A drone's satellite receiver and compass sit on a short mast, away from the motor currents. Your part is the mast itself. Measure from its lower end.

It is bonded into a foot below, whose socket is 9.25 mm in bore and 10 mm deep, and into the receiver's floor above, bore 9.2 mm and 7 mm deep. Those bores are at the mouths; both taper to 9.08 mm at the socket floors, which are 74.2 mm apart. Each socket has a key on its floor, toward the nose, 2.4 mm wide and 2 mm high, reaching in from the bore's wall; the keys fix the compass heading. The receiver's lead runs outside.

People grab the receiver: allow 30 N sideways, up to 83 mm above the lower end. The mast must not disturb the compass. Dry outdoor use. We need 2,000 a year.

Steel is ruled out by the compass, and an unfilled plastic tube would bend visibly when grabbed. A tube of glass-epoxy laminate is stiff and non-magnetic, and it bonds well. It comes as stock, so the only work is to saw it to 74.2 mm and mill the ends.

The outside is 9 mm, to slide into both sockets with room for adhesive, and the wall is 1.5 mm. At the socket floors only 0.04 mm a side is left, so the tube is ordered ground to 9 mm, +0/-0.1 mm; a thicker one could jam before it seats. At the mouth of the lower socket, 30 N x 73 mm over a section modulus of 57 mm³ gives 38 MPa, well below the laminate's strength. The point that is pushed moves about 0.75 mm.

Each end has one notch on the nose side, 2.5 mm wide for the 2.4 mm key, which holds the heading within about a degree at each joint. The notch is 3.5 mm deep, so its round end stays clear of the key and the tube seats on the socket's floor.

CAD program (build123d, mm):

```python
"""Mast."""

from build123d import *

UP = (Align.CENTER, Align.CENTER, Align.MIN)
PLATE_T = 2
ARM_T = 3
ARM_Z = 90.5
DECK_Z = ARM_Z + ARM_T
DECK_TOP = DECK_Z + PLATE_T
WALL = 1.5
MAST_D = 9
MAST_WALL = 1.5
MAST_FOOT_T = 3
MAST_NOTCH = (2.5, 3.5)
GPS_Z = 165.7
GPS_BOARD_Z = 8.5
MAST_L = GPS_Z + GPS_BOARD_Z - WALL - DECK_TOP - MAST_FOOT_T

width, depth = MAST_NOTCH
with BuildPart() as mast:
    Cylinder(MAST_D / 2, MAST_L, align=UP)
    Hole(MAST_D / 2 - MAST_WALL)
    with BuildSketch(Plane.XZ), Locations((0, 0), (0, MAST_L)):
        SlotOverall(2 * depth, width, rotation=90)
    extrude(amount=MAST_D, mode=Mode.SUBTRACT)

result = mast.part
```
